Needed: 50 a year, to keep damp cloths and dust out of a gripper's electronics case.
- The seal lies between the case's rim and a flat printed lid.
- The rim is an octagon, 70 mm across flats and 1.8 mm wide. Round each of four screws it widens inward to a radius of 4.9 mm.
- The screws are M3, tightened to 0.15 N m, at radius 33.5 from the centre, on four alternate corners. Each passes through a 5.4 mm round stop that stands 0.7 mm above the rim and meets the lid.
- The stops take the screws' force, so the gap stays at 0.7 mm.
- Both faces are plastic as it comes from printing, and slightly rough. The lid is opened for repairs and must seal again.

Rough faces and a thin plastic rim call for a seal that closes under little force. Closed-cell silicone sponge does, where solid rubber would push the rim and lid apart between the screws.

The sheet is 1 mm thick. The stops hold the gap at 0.7 mm, so it is squeezed by 30%, and it recovers when the lid comes off. The screws must keep to their 0.15 N m. That is about 250 N each, or 18 MPa on the 13.8 mm² of plastic round a stop's 3.4 mm hole; the 1 N m or so that M3 takes in steel would put 120 MPa on it, crush the stop and close the gap.

In plan it covers the whole rim, because 1.8 mm leaves no width to give away. Four 5.4 mm holes fit round the stops, which also locate it while the lid goes on. The wider rim at the screws carries the seal past them on the inside, so the screw holes lie outside the sealed room.

It is laser cut as one closed ring, with no joint to leak.

CAD program (OpenSCAD, mm):

```openscad
// Case gasket.

$fn = 96;

FINGERS = 8;
DIAGONALS = [45, 135, 225, 315];
HOUSING_R = 76.5 / 2;
WALL = 3;
INSIDE_R = HOUSING_R - WALL;
SHELF_R = 33.5;
CASE_R = INSIDE_R - 0.25;
CASE_WALL = 1.8;
SCALLOP_R = 3.1;
STOP_D = 5.4;
GASKET_T = 1;

// An octagon, by the radius to its flats.
module octagon(flat_r) {
    circle(r = flat_r / cos(180 / FINGERS), $fn = FINGERS);
}

// The case from above, or a line so far inside it. Four corners are scalloped for its screws.
module case_outline(inset) {
    difference() {
        octagon(CASE_R - inset);
        for (angle = DIAGONALS)
            rotate(angle)
                hull()
                    for (x = [SHELF_R, SHELF_R + 10])
                        translate([x, 0])
                            circle(r = SCALLOP_R + inset);
    }
}

linear_extrude(height = GASKET_T)
    difference() {
        octagon(CASE_R);
        for (angle = DIAGONALS)
            rotate(angle)
                translate([SHELF_R, 0])
                    circle(d = STOP_D);
        case_outline(CASE_WALL);
    }
```
